Inside a robot's base, this part carries a circuit board, four snap-in sockets and two M4 earth studs, all facing a service hatch, and anchors an 18 mm cable bundle; 1,200 are needed a year. It hangs from two downward faces with M4 threads 84 mm apart, whose midpoint is the datum: the sockets' face lies 12 mm toward the hatch, the board's M3 standoffs form a 54 x 42 mm pattern centred 55 mm up, and the bundle rises 51.5 mm toward the hatch and is tied 92 mm up. Three sockets have 9 x 14 mm bodies and one is 10.5 mm square, each with 1.5 mm barbs at two ends; the walls leave 97 mm across, the ceiling is 110 mm up, and the bundle may be tugged with 30 N.

One earthed piece has to hold board, sockets and cable tie, and 2 mm DC01 sheet does it with three bends. It is laser-cut, so the many holes need no tool, and zinc plated, so studs and standoffs stay in electrical contact.

Two ears reach out to the threaded faces; the upright between them faces the hatch. Sockets sit 13 mm apart in a row 15 mm above the datum, which leaves at least 2.9 mm of sheet between their holes. The board goes above them.

At the top the sheet folds over toward the bundle and down again as a 22 mm wide tongue. Its face touches the 18 mm bundle, so the leads are tied on their own axis. Notches 2 mm deep keep the tie from sliding. A 30 N tug acts 40.5 mm from the upright: 1.2 N·m on a 22 x 2 mm section is 83 MPa, below DC01's 140.

CAD program (CadQuery, mm):

```python
"""Connector plate. Stands in the base, facing the hatch. It carries the junction board, the harness's sockets and two earth studs, and its tongue hangs beside the cable bundle. The midpoint between the two threaded faces is at (-46, 0, 30); the hatch is toward -x, and z is up."""

import cadquery as cq

CLEAR = {3: 3.4, 4: 4.5, 5: 5.5, 6: 6.6, 8: 9}
POWER_TONGUE = (6, 11)
LOW_VOLT_TONGUE = (7.5, 7.5)
PLUG_WALL = 1.5
HARNESS_KEYS = {"Brake": (LOW_VOLT_TONGUE, None), "Roll": (POWER_TONGUE, -1), "Lift": (POWER_TONGUE, 0), "Elbow": (POWER_TONGUE, 1)}
CEILING = 140
BOSS_R = 5
RIB_Z = 30
RIB_Y = 42
POST_X = -97.5
BUNDLE_D = 18
TIE_W = 7.6
BRACKET_T = 2
BRACKET_R = 2
STANDOFF_HOLE = 4.2
STUD_HOLE = 4
JUNCTION_Z, JUNCTION_L, JUNCTION_W = 85, 50, 62
UPRIGHT_X, UPRIGHT_TOP, UPRIGHT_HALF, EAR_X, EAR_IN, EAR_OUT, EAR_TOP, EAR_GAP = -57, 135, 33, -46, 36, 47, 56, 5  # connector plate, on the sheet's middle line
INLINE_Z = 45
INLINE_PITCH = 13
INLINE_BARB = 1.5
INLINE_PLAY = 0.3
TONGUE_HALF = 11
TONGUE_END = 4
POST_TIE_Z = 122
PCB_INSET = 4
PANEL_PLAY = 0.4


def both_sides(*points):
    return [(x, side * y) for x, y in points for side in (1, -1)]


def plug_size(tongue):
    return [size + 2 * PLUG_WALL for size in tongue]


def pcb_holes(length, width):
    return both_sides((length / 2 - PCB_INSET, width / 2 - PCB_INSET), (PCB_INSET - length / 2, width / 2 - PCB_INSET))


JUNCTION_SCREWS = [(y, JUNCTION_Z + z) for z, y in pcb_holes(JUNCTION_L, JUNCTION_W)]
EAR_SCREWS, INLINE_HOLES = both_sides((EAR_X, RIB_Y)), [(k * INLINE_PITCH, INLINE_Z) for k in range(-1, 3)]
PLATE_EARTHS = [(-2 * INLINE_PITCH, z) for z in (40, 52)]
UPRIGHT_SEAT = cq.Plane(origin=(UPRIGHT_X - BRACKET_T / 2, 0, 0), xDir=(0, -1, 0), normal=(-1, 0, 0))  # the connector plate's face toward the hatch

TONGUE_OFF, TONGUE_TAIL = (BUNDLE_D + BRACKET_T) / 2, TIE_W / 2 + TONGUE_END  # from the middle of a tie to its tongue's middle line, and to its end


def corners(*points):
    """Select the sheet's bend edges through these points in x and z."""
    selector = cq.selectors.NearestToPointSelector((points[0][0], 0, points[0][1]))
    for x, z in points[1:]:
        selector = selector + cq.selectors.NearestToPointSelector((x, 0, z))
    return selector


def tie_notches(x, z):
    """Keep the harness's tie in its place on an upright tongue."""
    return (
        cq.Workplane("XY", origin=(0, 0, z))
        .pushPoints(both_sides((x, TONGUE_HALF)))
        .box(2 * BRACKET_T, 2 * TONGUE_HALF - BUNDLE_D, TIE_W + PANEL_PLAY)
    )


# The bent sheet: foot, upright, top and tongue
half_t = BRACKET_T / 2
tongue_x = POST_X + TONGUE_OFF
foot_end, tongue_end = EAR_X + BOSS_R + 1, POST_TIE_Z - TONGUE_TAIL
foot_outer, foot_inner = (UPRIGHT_X - half_t, RIB_Z - BRACKET_T), (UPRIGHT_X + half_t, RIB_Z)
top_outer, top_inner = (UPRIGHT_X + half_t, UPRIGHT_TOP + half_t), (UPRIGHT_X - half_t, UPRIGHT_TOP - half_t)
tongue_outer, tongue_inner = (tongue_x - half_t, UPRIGHT_TOP + half_t), (tongue_x + half_t, UPRIGHT_TOP - half_t)

plate = (
    cq.Workplane("XZ")
    .polyline([
        (foot_end, RIB_Z - BRACKET_T), foot_outer, top_inner, tongue_inner, (tongue_x + half_t, tongue_end),
        (tongue_x - half_t, tongue_end), tongue_outer, top_outer, foot_inner, (foot_end, RIB_Z),
    ])
    .close()
    .extrude(EAR_OUT, both=True)
    .edges(corners(foot_inner, top_inner, tongue_inner))
    .fillet(BRACKET_R)
    .edges(corners(foot_outer, top_outer, tongue_outer))
    .fillet(BRACKET_R + BRACKET_T)
)

# Its outline, seen from the hatch
board_top = JUNCTION_Z + JUNCTION_L / 2 + 2
right = [(EAR_IN, 0), (EAR_OUT, 0), (EAR_OUT, EAR_TOP), (UPRIGHT_HALF, EAR_TOP + EAR_GAP), (UPRIGHT_HALF, board_top), (TONGUE_HALF, UPRIGHT_TOP - 10), (TONGUE_HALF, CEILING)]
outline = (
    cq.Workplane("YZ", origin=(POST_X, 0, 0))
    .polyline([(EAR_IN, RIB_Z + 3), *right, *[(-y, z) for y, z in reversed(right)], (-EAR_IN, RIB_Z + 3)])
    .close()
    .extrude(-POST_X)
)
plate = plate.intersect(outline)

# The tongue
beside_tongue = (
    cq.Workplane("XY")
    .pushPoints(both_sides((POST_X, (TONGUE_HALF + EAR_OUT) / 2)))
    .box(UPRIGHT_X - 5 - POST_X, EAR_OUT - TONGUE_HALF, CEILING, centered=(False, True, False))
)
plate = plate.cut(beside_tongue).cut(tie_notches(tongue_x, POST_TIE_Z))

# Sockets, earth studs and junction board
for place, (tongue, _) in zip(INLINE_HOLES, HARNESS_KEYS.values()):
    thick, wide = plug_size(tongue)
    plate = plate.cut(
        cq.Workplane(UPRIGHT_SEAT)
        .center(*place)
        .rect(thick + INLINE_PLAY, wide + 2 * INLINE_BARB + INLINE_PLAY)
        .extrude(-BRACKET_T)
    )
plate = plate.cut(cq.Workplane(UPRIGHT_SEAT).pushPoints(PLATE_EARTHS).circle(STUD_HOLE / 2).extrude(-BRACKET_T))
plate = plate.cut(cq.Workplane(UPRIGHT_SEAT).pushPoints(JUNCTION_SCREWS).circle(STANDOFF_HOLE / 2).extrude(-BRACKET_T))

# Ear screws
plate = plate.cut(cq.Workplane("XY", origin=(0, 0, RIB_Z)).pushPoints(EAR_SCREWS).circle(CLEAR[4] / 2).extrude(-BRACKET_T))

result = plate
```
